Two folding linkages, one at each end of a toy robot, have to bend in step, or the drive link between them pitches. This part joins their knees and keeps both upright.

Each knee is an upright plate, 0.7 mm thick, with a 3.1 mm hole. The two holes are in line, square to the plates, and the facing sides of the plates are 97.9 mm apart. The whole set swings to and fro together, 730 times a minute.

When one corner foot carries load, the part sees about 0.5 N along its length, in either direction. The robot goes from dry heated rooms to damp summer air, and a change of half a millimetre in this length would already tilt the link. It is fitted by hand, without tools. 100,000 a year.

Length is what counts here, and it rules out nylon: over 98 mm, damp would lengthen it by an estimated 0.5 to 0.8 mm. PP takes up hardly any water, and it is springy enough for snap ends.

The bar is a cross, 3.2 by 3 mm with 1 mm ribs. It buckles at about π² × 1400 × 2.4 / 98² = 3.5 N, seven times the load.

At each end a shoulder, 4.6 mm across, bears on the plate and keeps it square to the bar. An arrowhead with two wings goes through the hole. The wings spread to 3.9 mm, and their ends slope by 30°, so they wedge themselves out behind the hole's edge. The grip is 0.68 mm for a 0.7 mm plate, which draws the knee tight.

It is injection moulded, parted through the wings and gated at mid length.

CAD program (FreeCAD, mm):

```python
"""Knee tie. Along Z, with an arrowhead at each end. It holds both knees of a side upright and in step, so that the drive link stays level."""

import FreeCAD as App
import Part
from FreeCAD import Vector
from math import radians, tan

SHEET = 0.7
FABRIC = 0.1
SKIN = (SHEET + FABRIC) / 2  # from the middle of a linkage's plate to the middle of the hinge cloth glued on it
HOLE, SHANK = 3.1, 2.9
BARB, BARB_LENGTH, BARB_TIP, STEM, WING_W, WING_T = 3.9, 3.5, 1.6, 0.8, 1.6, 0.6  # the arrowhead: a stem and two springy wings
BARB_RAMP = 30  # a squeezed wing reaches further back, so its end slopes away from the hole's edge, and wedges itself out behind it
FRAME_Y = 50.4
HANGER_Y = FRAME_Y - SHEET - 0.02  # from the robot's middle to the plate that each linkage hangs from, just inside the frame's end wall
END_Y = HANGER_Y - SKIN
TIE_RIB, TIE_SECTION, TIE_SHOULDER, TIE_DRAW = 1, (3.2, 3), (4.6, 1), 0.02  # a cross between two shoulders; its barbs draw the knees tight
ORIGIN, X, Z = Vector(0, 0, 0), Vector(1, 0, 0), Vector(0, 0, 1)


def both_sides(half):
    """A whole outline from its half at +X."""
    return [*half, *((-x, z) for x, z in reversed(half))]


def outline(corners):
    """A face in the XZ plane, from corners (x, z)."""
    points = [Vector(x, 0, z) for x, z in corners]
    return Part.Face(Part.makePolygon([*points, points[0]]))


def barbed_shank(grip, ramp=BARB_RAMP):
    """A shank that stands on z = 0, with an arrowhead whose wings spring in toward its stem and catch at this height."""
    tip, collar, rise = grip + BARB_LENGTH, grip - 0.3, (BARB - HOLE) / 2 * tan(radians(ramp))

    # the wing at +X, from a half turn
    wing = outline([(0, grip), (HOLE / 2, grip), (BARB / 2, grip + rise), (BARB / 2, grip + 0.3), (BARB_TIP / 2, tip), (0, tip)])
    wing = wing.revolve(ORIGIN, Z, 180).rotated(ORIGIN, Z, -90)
    wing = wing.common(Part.makeBox(BARB + 1, WING_W, 2 * tip, Vector(-(BARB + 1) / 2, -WING_W / 2, 0)))
    gap = outline(both_sides([(BARB / 2 - WING_T, collar), (BARB / 2 - WING_T, grip + 0.3), (STEM / 2 + 0.1, tip - 0.7)]))
    wing = wing.cut(gap.extrude(Vector(0, 2 * SHANK, 0)).translated(Vector(0, -SHANK, 0)))

    shank = outline([(0, 0), (SHANK / 2, 0), (SHANK / 2, grip + 1), (BARB_TIP / 2 - 0.1, tip), (0, tip)])
    shank = shank.revolve(ORIGIN, Z, 360)
    for x in (STEM / 2, -STEM / 2 - SHANK):
        shank = shank.cut(Part.makeBox(SHANK, 2 * SHANK, tip, Vector(x, -SHANK, collar)))
    return shank.multiFuse([wing, wing.mirror(ORIGIN, X)]).removeSplitter()


half, (shoulder_d, shoulder_w) = END_Y - SHEET / 2, TIE_SHOULDER
length = 2 * (half - shoulder_w)
tie = Part.makeBox(TIE_SECTION[0], TIE_RIB, length, Vector(-TIE_SECTION[0] / 2, -TIE_RIB / 2, -length / 2))
rib = Part.makeBox(TIE_RIB, TIE_SECTION[1], length, Vector(-TIE_RIB / 2, -TIE_SECTION[1] / 2, -length / 2))
shoulder = Part.makeCylinder(shoulder_d / 2, shoulder_w, Vector(0, 0, half - shoulder_w))
end = shoulder.fuse(barbed_shank(SHEET - TIE_DRAW).translated(Vector(0, 0, half)))
tie = tie.multiFuse([rib, end, end.mirror(ORIGIN, Z)]).removeSplitter()

result = tie
Part.show(result)
```
